A tray of electrical controls, about 27 kg, slides sideways onto a shelf in a welding cart and must be fixed at both ends of its upright wall. This part is the anchor at each end; the firm needs 400 a year. The datum is the inside corner where the shelf meets its end wall, a bend of 2 mm inside radius. The tray's ear comes flat against the anchor's face. Its two M5 screws lie 44 mm from the end wall, at 43 and 78 mm above the shelf, and are driven from the side the tray enters. The frame's earth lead needs an M5 point of its own on the same line, above the ear, which ends 90 mm up. The frame is painted, this anchor with it, but the earth point must be bare metal. A 3 g jolt puts 400 N on each anchor.

The screws are driven from one side only and the space behind is awkward, so the threads belong in the anchor. A flat S235 plate 6 mm thick, laser cut and tapped M5, gives 7.5 turns of thread. Sheet of 2 mm would need a nut for each screw.

The plate is 56 x 118 mm and stands in the corner, welded to shelf and wall along two edges. The jolt is then shared by two welds at right angles. A 4 mm chamfer at the corner clears the shelf's bend.

The third hole is 105 mm up, 15 mm above the ear, so the earth lug sits on the frame's own metal and isn't disturbed when the tray's screws are undone. Paint would insulate it, so before painting the three threads are plugged and a disc of 12 mm round the third hole is masked, on the ear's side. The holes go right through, so the same piece, turned round, serves the other end.

The model, in build123d:

```python
"""Tray lug."""

from functools import cache
from build123d import *

CART_L = 1050
SHEET_T = 2
END = CART_L / 2
POCKET_DEPTH = 55
TUBE = 40
FRAME_Y = END - POCKET_DEPTH - SHEET_T
SHELF_Z, SHELF_Y = 580, FRAME_Y - TUBE + 6
TRAY_SCREW_Y = 390
TRAY_SCREW_ZS = (625, 660)
TRAY_LUG_T = 6
TRAY_LUG_Y = 378
TRAY_LUG_Z = 700
FRAME_EARTH_Z = 687
DOWN = (Align.CENTER, Align.CENTER, Align.MAX)


def hole(d, depth):
    Cylinder(d / 2, depth, align=DOWN, mode=Mode.SUBTRACT)


SHELF_TOP = SHELF_Z + SHEET_T


def facing_right(points, x):
    """Places (y, z) that look along +x."""
    return [Plane.YZ.offset(x).location * Pos(y, z) for y, z in points]


LUG_HOLES = facing_right([(TRAY_SCREW_Y, z) for z in (*TRAY_SCREW_ZS, FRAME_EARTH_Z)], TRAY_LUG_T / 2)


@cache
def make_tray_lug():
    """Stands in the corner of the shelf and its wall; tapped for the tray and for the frame's earth.

    y runs from the cart's middle and z from the ground, so the corner is at y = 434, z = 582. The ear meets the face at x = 3.
    """
    with BuildPart() as lug:
        with BuildSketch(Plane.YZ) as outline:
            with Locations((TRAY_LUG_Y, SHELF_TOP)):
                Rectangle(SHELF_Y - TRAY_LUG_Y, TRAY_LUG_Z - SHELF_TOP, align=Align.MIN)
            chamfer(outline.vertices().sort_by_distance((SHELF_Y, SHELF_TOP))[0], 2 * SHEET_T)
        extrude(amount=TRAY_LUG_T / 2, both=True)
        with Locations(LUG_HOLES):
            hole(5, TRAY_LUG_T)
    return lug.part


result = make_tray_lug()
```
